Wanted: a 5-inch-class propeller that turns clockwise seen from above and gives 18 N at 30,000 rpm. The motor has 0.21 N m at most.

It sits on a flat 11.6 mm seat, over a plain 4.98 mm shaft which must centre it. The M5 clamp nut's thread starts 6 mm above the seat, so the hub should be 7 mm high. The next propeller of the same size turns on an axis 138.7 mm away, and the aircraft's tail stands 68 mm from this axis at blade height.

Blades will strike grass and branches, and clubs replace them by the handful, so they must be cheap and bend before they shatter. We need 4,000 a year for new aircraft, plus spares.

Cheap, tough and sold by the handful: injection-moulded polycarbonate, with the sprue on the hub. Three blades make it 130 mm across, which leaves 9 mm to the next disc and about 3 mm to the tail.

At 40 mm radius the blade rises 4.2 mm over 11.3 mm, a pitch of about 93 mm. The nose is round and the trailing edge 0.3 mm thick. The section stays full almost to that edge, so that the mould fills.

The hub is 7 mm high. Its bore is 5.0 mm and straight near the seat, where it centres on the shaft, and opens with 1° of draft above. A 0.4 mm lead-in helps it on. Six blind holes core the underside, so the hub does not sink as it cools.

The blade is about 2.2 mm thick at its root, with 0.6 mm fillets. Each carries 6 N at about 45 mm radius, which bends the root to some 45 MPa; the spin adds nearly 20. That is close to yield, so an overspeed test comes first.

The model, in build123d:

```python
"""CW propeller."""

import math
from build123d import *

DRAFT = 1
SHAFT_D = 5
BLADES, PROP_HUB_D, PROP_HUB_H, BLADE_BLEND = 3, 13.8, 7, 0.6
PROP_BORE, PROP_LAND, PROP_LEAD_IN = SHAFT_D, 3.2, 0.4  # a straight land centres the hub on the plain shank; the bore has draft only above it
BLADE_EDGE, BLADE_CAMBER = 0.3, 0.05  # the trailing edge's thickness; the nose is round
BLADE_STEPS, BLADE_FULLNESS = (0, 0.02, 0.1, 0.3, 0.6, 0.85, 1), (0, 0.45, 0.8, 1, 0.95, 0.75, 0)  # the aerofoil: shares of chord and of thickness; full to near its edge, to fill
BLADE_ROWS = [  # radius, leading edge (y, z), trailing edge (y, z), thickness
    (4.5, (3.8, 4.6), (-3.8, 1.7), 2.4), (12, (5.8, 5.7), (-5.6, 0.8), 1.9), (20, (6.7, 6.3), (-6.9, 0), 1.8), (30, (7.2, 6.3), (-6, 0.6), 1.7), (40, (6.8, 6), (-4.5, 1.8), 1.5),
    (50, (5.9, 5.4), (-3.6, 2.7), 1.4), (58, (4.5, 4.8), (-3.3, 2.9), 1.3), (62.5, (3.1, 4.3), (-3.2, 3), 1.2), (64.8, (0.8, 3.7), (-2.8, 3), 1)]
UP = (Align.CENTER, Align.CENTER, Align.MIN)


def blade_line(row, lift):
    """Points across a blade: its back (lift 1), its camber line (0) or its face (-1)."""
    r, leading, trailing, thickness = row
    start, chord = Vector(r, *leading), Vector(0, *trailing) - Vector(0, *leading)
    arch, points = 4 * BLADE_CAMBER * chord.length, []
    for s, full in zip(BLADE_STEPS, BLADE_FULLNESS):
        slope = (chord.Z + arch * (1 - 2 * s)) / chord.Y
        upright = (thickness * full + BLADE_EDGE * s * (1 - full)) * math.hypot(1, slope)
        points.append(start + chord * s + (0, 0, arch * s * (1 - s) + lift * upright / 2))
    return points


def blade_section(row):
    """One curve from the trailing edge over the back, round the nose and along the face."""
    back, face = blade_line(row, 1), blade_line(row, -1)
    runs = [math.sqrt(s) for s in BLADE_STEPS]
    skin = Edge.make_spline([*back[:0:-1], *face], parameters=[*[1 - run for run in runs[:0:-1]], *[1 + run for run in runs]])
    return Face(Wire([skin, Edge.make_line(face[-1], back[-1])]))


hand = -1

lean = math.tan(math.radians(DRAFT))
with BuildPart() as blade:
    loft([blade_section(row) for row in BLADE_ROWS])
with BuildPart() as prop:
    Cone(PROP_HUB_D / 2, PROP_HUB_D / 2 - lean * PROP_HUB_H, PROP_HUB_H, rotation=(0, 0, 180 / BLADES), align=UP)
    chamfer(prop.edges().group_by(Axis.Z)[-1], 0.4)
    with PolarLocations(0, BLADES):
        add(blade)
    flank = prop.faces().filter_by(GeomType.CONE).sort_by(SortBy.AREA)[-1]
    fillet([root.edges().sort_by(SortBy.LENGTH)[-1] for root in flank.inner_wires()], BLADE_BLEND)
    with Locations(Rot(X=180)):
        CounterSinkHole(PROP_BORE / 2, PROP_BORE / 2 + PROP_LEAD_IN, PROP_HUB_H, 90)
    with Locations((0, 0, PROP_LAND)):
        Cone(PROP_BORE / 2, PROP_BORE / 2 + lean * (PROP_HUB_H - PROP_LAND), PROP_HUB_H - PROP_LAND, align=UP, mode=Mode.SUBTRACT)
    with PolarLocations((PROP_HUB_D + PROP_BORE) / 4, 2 * BLADES, 30):
        Cone(1, 0.9, PROP_HUB_H - 2, align=UP, mode=Mode.SUBTRACT)  # coring under the hub
    if hand < 0:
        mirror(about=Plane.XZ, mode=Mode.REPLACE)

result = prop.part
```
